When a robot's head nods, the slot in its chin moves past the neck and would open a gap for fingers. A part inside the chin has to keep that slot closed.
1. Datum: the nodding axis. The chin is a hollow sphere about it, 157.5 mm in radius inside and 160 outside.
2. The slot at its lowest point is 48 mm wide and 120 mm long, front to back. The head nods 15 degrees each way.
3. The part doesn't nod. It hangs from a 3 mm sheet whose underside is 49 mm below the axis, with 3.4 mm holes 35 mm to the left and right.
4. The neck shaft's flange, 44 mm across, comes up through the part to that sheet during assembly.
5. It must not rub on the chin. 100 a year.

Since the chin is a sphere about the nodding axis, a blade on a slightly smaller sphere keeps the same gap at every nod. I give it an outer radius of 156.5 mm, 1 mm inside the chin, and 2 mm of thickness.

The slot's end lies 22 degrees from straight down, and a nod brings it to 37. A blade 200 mm long reaches 39.7 degrees, so the slot stays covered at both ends of travel. At 64 mm wide it overlaps each side by 8 mm.

A tube with a 2 mm wall carries the blade. Its 46 mm bore lets the shaft's flange pass. Two arms at the tube's top, 10 mm deep, take thread-forming screws in 2.3 mm pilots.

A spherical blade, a tube and arms in one piece would need a costly mould for a hundred a year. Sintered PA12 makes them without one.

The model, in FreeCAD:

```python
"""Neck shutter. Hangs from the fork, which is the 3 mm sheet, and closes the chin's slot from inside, so that a nod opens no gap for a finger.

Drawn in its place in the robot, which faces -y: z counts from the floor, and the nodding axis runs along x at PITCH_Z.
"""

import FreeCAD as App
import Part
from FreeCAD import Vector

THIN_WALL = 2.5
PITCH_Z = 1254
CHIN_R = 160
FORK_Z = 1205
FORK_FLANGE = 44
SHUTTER, SHUTTER_T, SHUTTER_GAP, SHUTTER_SCREWS = (64, 200), 2, 1, [(-35, 0), (35, 0)]  # lies behind the chin's slot at every nod
TAPPING_PILOT = 2.3


def sink(part, spots, z, d, depth):
    """Holes in the part at hand, from each place inward."""
    for x, y in spots:
        part = part.cut(Part.makeCylinder(d / 2, depth, Vector(x, y, z - depth)))
    return part


def slab(x, y, z):
    """A box between these bounds; the blade is trimmed to it."""
    return Part.makeBox(x[1] - x[0], y[1] - y[0], z[1] - z[0], Vector(x[0], y[0], z[0]))


def ball(inset):
    return Part.makeSphere(CHIN_R - inset, Vector(0, 0, PITCH_Z), Vector(1, 0, 0))


inset, (wide, long) = THIN_WALL + SHUTTER_GAP, SHUTTER
blade = ball(inset).common(slab((-wide / 2, wide / 2), (-long / 2, long / 2), (0, PITCH_Z)))
blade = blade.cut(ball(inset + SHUTTER_T))

shutter = Part.makeCylinder(FORK_FLANGE / 2 + 1 + SHUTTER_T, CHIN_R, Vector(0, 0, FORK_Z - CHIN_R))
ear_x = SHUTTER_SCREWS[1][0] + 7
shutter = shutter.fuse(slab((-ear_x, ear_x), (-8, 8), (FORK_Z - 10, FORK_Z))).removeSplitter()
shutter = shutter.common(ball(inset + SHUTTER_T / 2))
shutter = shutter.fuse(blade).removeSplitter()
shutter = sink(shutter, [(0, 0)], FORK_Z, FORK_FLANGE + 2, CHIN_R)
shutter = sink(shutter, SHUTTER_SCREWS, FORK_Z, TAPPING_PILOT, 10)

result = shutter.removeSplitter()
Part.show(result)
```
